- Presses a floating heat sink onto a module with 5 to 15 N, and keeps it seated when the port is empty.
- Datum: the cage's mouth edge (y 0), its centre line (x 0) and its roof's top face (z 0), in mm.
- Sink: base 11.7 x 36.2, centred at y 28.35. Ledges at each end, 4.85 long, top at z 1.0; pins between them to z 3.9. It rises 0.2 to 0.5, and its front edge up to 0.7 when the module tilts.
- Roof hooks: x ±4.4, 2 wide, open to the front at y 8.3, 0.28 of room beneath, closed behind y 9.4.
- Rear wall: outer face y 48.7. Two catches 0.3 proud, 1.85 long, 2.8 wide at the tips: one points down to z -3.3, the other up to z -5.2.
- Length limit: y 55.
- Fitted once, by hand or fixture, without tools; 100 module swaps, up to 85 °C.
- 200,000 a year.

One stamping does the work of spring, frame and fastener: half-hard 304 strip, 0.18 mm, passivated. Softer strip would take a larger set at the highest lift.

The front turns down and back into two feet that slide under the hooks. The rear turns down as a flat leg whose 1.7 mm bar snaps between the catches. The upper catch holds it down; the lower has 0.2 mm of play.

A window of 12.1 x 36.2 mm clears the pins. From its ends four tongues, 2 mm wide, hump up and then down to the ledges. They are drawn 0.15 mm into the ledges, so the sink is pressed even with no module.

Flat rails would bow and use up the lift. Each is folded up and back into a hem 0.8 mm high, over fifty times as stiff. At the lowest lift I estimate 4.8 N, just short of 5 N. So before the clip is made, `PRELOAD` must go from 0.15 to 0.2 mm. The tongues are then drawn 0.40 mm instead of 0.35 mm at the lowest lift, which gives 4.8 x 0.40 / 0.35 = 5.5 N; at the highest, 0.70 mm gives 9.6 N, well under 15 N. The frame's underside, 1.77 mm up, just clears the tilted sink's edge at 1.7 mm.

CAD program (FreeCAD, mm):

```python
"""Clip, in its place on the cage. x and y are the brief's; z 0 lies 12.65 mm below the roof's top face."""

import math

import FreeCAD as App
import Part
from FreeCAD import Vector

T = 0.25  # the cage's strip
BAY_H = 8.95
LENGTH = 48.7
TAIL_L = 3
STANDOFF = 0.2
SLIT = 0.3
FLOOR = TAIL_L + STANDOFF
ROOF = FLOOR + BAY_H + 2 * T
HOOK_PLAY = 0.1
SINK_Y = 28.35
CLIP_T, CLIP_R = 0.18, 0.18  # strip; inside bend radius, no less than the thickness
CLIP_W, CLIP_FRONT, CLIP_TOP = 13.7, 7.8, ROOF + 1.95
FRAME_W, FRAME_L, GUSSET_L = 12.1, 36.2, 3.9  # the window round the pins
HEM_X, HEM_Y, HEM_L, HEM_W, HEM_H, HEM_RELIEF = 6.9, 28.3, 35.9, 0.9, 0.8, 0.9  # each rail is folded up, then back flat over itself
FOOT_L, FOOT_GAP = 1.5, 5.8
RIB_Y, RIB_L, RIB_W, RIB_H = 9.1, 11, 0.3, 0.15
TONGUE_X, TONGUE_W, TONGUE_R = 3.1, 2, 0.5
NOOK_R = 0.25  # the window is rounded at both sides of a tongue's root
PRELOAD = 0.15  # the tongues are drawn this far into the ledges that they press on
TONGUE = [(-0.3, 0), (0.4, 0), (1.5, 0.7), (3.9, -0.92 - PRELOAD), (4.5, -0.43 - PRELOAD)]  # reach and rise from the window's end
LEG_W, LEG_SHOULDER, LEG_END, NICK_R = 8.9, 11.15, 5.9, 0.35
BAR_Z, BAR_H, EYE_W, EYE_H = 8.5, 1.7, 3.4, 1.9  # the bar between the leg's eye and its notch

X, Y, Z = Vector(1, 0, 0), Vector(0, 1, 0), Vector(0, 0, 1)


def folded(points, t, r, width):
    """Strip that is folded along its middle line; r: inside radius of the bends; width: vector across the strip."""
    across = Vector(width).normalize()
    runs = [(b - a).normalize() for a, b in zip(points, points[1:])]
    normals = [across.cross(d) for d in runs]
    middle = r + t / 2

    # Points of the middle line with their normals: start, three for each bend, end
    stations = [(points[0], normals[0])]
    for i, p in enumerate(points[1:-1]):
        d0, d1, n0, n1 = runs[i], runs[i + 1], normals[i], normals[i + 1]
        half = d0.getAngle(d1) / 2
        reach = middle * math.tan(half)
        crest = p + (d1 - d0).normalize() * (middle / math.cos(half) - middle)
        stations += [(p - d0 * reach, n0), (crest, (n0 + n1).normalize()), (p + d1 * reach, n1)]
    stations.append((points[-1], normals[-1]))

    left = [p + n * (t / 2) for p, n in stations]
    right = [p - n * (t / 2) for p, n in stations]
    section = []
    last = right[0]
    for side in left, right[::-1]:
        section.append(Part.LineSegment(last, side[0]))
        last = side[0]
        for i in range(1, len(side) - 1, 3):
            section.append(Part.LineSegment(last, side[i]))
            section.append(Part.Arc(side[i], side[i + 1], side[i + 2]))
            last = side[i + 2]
        section.append(Part.LineSegment(last, side[-1]))
        last = side[-1]
    return Part.Face(Part.Wire([s.toShape() for s in section])).extrude(width)


def slot(centre, reach, r, depth):
    """Slot with round ends; reach: vector from its centre to the centre of an end."""
    out = Vector(reach).normalize() * r
    side = depth.cross(reach).normalize() * r
    a, b = centre - reach, centre + reach
    outline = [
        Part.LineSegment(a - side, b - side),
        Part.Arc(b - side, b + out, b + side),
        Part.LineSegment(b + side, a + side),
        Part.Arc(a + side, a - out, a - side),
    ]
    return Part.Face(Part.Wire([s.toShape() for s in outline])).extrude(depth)


def rounded(box, axis, r):
    """The box with its edges along the axis filleted."""
    return box.makeFillet(r, [e for e in box.Edges if abs(e.Curve.Direction.dot(axis)) > 0.9])


def make_clip_frame():
    """The clip as cut and folded, without its rib."""
    t, edge, root = CLIP_T, CLIP_W / 2, FRAME_L / 2
    foot, top, front, back = ROOF + HOOK_PLAY + t / 2, CLIP_TOP - t / 2, CLIP_FRONT + t / 2, LENGTH + t / 2

    # Feet, front wall, top and rear leg
    section = [(CLIP_FRONT + FOOT_L, foot), (front, foot), (front, top), (back, top), (back, LEG_END)]
    clip = folded([Vector(-edge, y, z) for y, z in section], t, CLIP_R, X * CLIP_W)

    gap_top = CLIP_TOP - CLIP_R - t
    clip = clip.cut(Part.makeBox(FOOT_GAP, FOOT_L, 2, Vector(-FOOT_GAP / 2, CLIP_FRONT, gap_top - 2)))
    clip = clip.cut(slot(Vector(0, CLIP_FRONT, gap_top - 0.3), X * ((FOOT_GAP + 0.5) / 2 - 0.3), 0.3, Y * FOOT_L))

    shoulders = [
        rounded(Part.makeBox(CLIP_W, 2 * t, CLIP_W, Vector(x, back - t, LEG_SHOULDER - CLIP_W)), Y, 0.5)
        for x in (LEG_W / 2, -LEG_W / 2 - CLIP_W)
    ]
    nicks = [
        Part.makeCylinder(NICK_R, 2 * t, Vector(side * LEG_W / 2, back - t, BAR_Z + BAR_H / 2), Y)
        for side in (1, -1)
    ]
    eyes = [
        rounded(Part.makeBox(EYE_W, 2 * t, EYE_H, Vector(-EYE_W / 2, back - t, z)), Y, 0.1)
        for z in (BAR_Z + BAR_H / 2, BAR_Z - BAR_H / 2 - EYE_H)
    ]
    for cutter in shoulders + nicks + eyes:
        clip = clip.cut(cutter)

    # Window with gussets; the rails are cut free and hemmed
    inner, outer = TONGUE_X - TONGUE_W / 2, TONGUE_X + TONGUE_W / 2
    low, depth = top - t, Z * (2 * t)
    half = [(outer + 2 * NOOK_R, NOOK_R - root), (FRAME_W / 2, GUSSET_L - root), (FRAME_W / 2, root - GUSSET_L), (outer + 2 * NOOK_R, root - NOOK_R)]
    corners = [Vector(x, SINK_Y + y, low) for x, y in half + [(-x, -y) for x, y in half]]
    clip = clip.cut(Part.Face(Part.makePolygon(corners + corners[:1])).extrude(depth))
    clip = clip.cut(rounded(Part.makeBox(2 * inner, FRAME_L, 2 * t, Vector(-inner, SINK_Y - root, low)), Z, NOOK_R))
    for side in 1, -1:
        clip = clip.cut(slot(Vector(side * (outer + NOOK_R), SINK_Y, low), Y * (root - NOOK_R), NOOK_R, depth))

    for side in 1, -1:
        corner = Vector(side * HEM_X - CLIP_R - t, HEM_Y - HEM_L / 2, low)
        clip = clip.cut(Part.makeBox(2 * (CLIP_R + t), HEM_L, 2 * t, corner))
    for side in 1, -1:
        for end in 1, -1:
            centre = Vector(side * edge, HEM_Y + end * (HEM_L + SLIT) / 2, low)
            clip = clip.cut(slot(centre, X * (HEM_RELIEF - SLIT / 2), SLIT / 2, depth))
    clip = clip.removeSplitter()

    wall, crown = HEM_X - t / 2, top + HEM_H - t
    for hand in 1, -1:
        hem = [(hand * FRAME_W / 2, top), (hand * wall, top), (hand * wall, crown), (hand * (HEM_X - HEM_W), crown)]
        clip = clip.fuse(folded([Vector(x, HEM_Y - HEM_L / 2, z) for x, z in hem], t, CLIP_R, Y * HEM_L))

    # Spring tongues, down onto the sink's ledges
    for end in 1, -1:
        for x in -TONGUE_X, TONGUE_X:
            line = [Vector(x - TONGUE_W / 2, SINK_Y + end * (root - reach), top + rise) for reach, rise in TONGUE]
            clip = clip.fuse(folded(line, t, TONGUE_R, X * TONGUE_W))
    return clip.removeSplitter()


def make_rib(z):
    """The rib's raised shape, standing on z, with a straight root of the same height below."""
    root = slot(Vector(0, RIB_Y, z - RIB_H), X * ((RIB_L - RIB_W) / 2), RIB_W / 2 + RIB_H, Z * (2 * RIB_H))
    return root.makeChamfer(RIB_H, [e for e in root.Edges if e.BoundBox.ZMin > z])


# Rib, embossed across the front bar
result = make_clip_frame().fuse(make_rib(CLIP_TOP)).cut(make_rib(CLIP_TOP - CLIP_T)).removeSplitter()
Part.show(result)
```
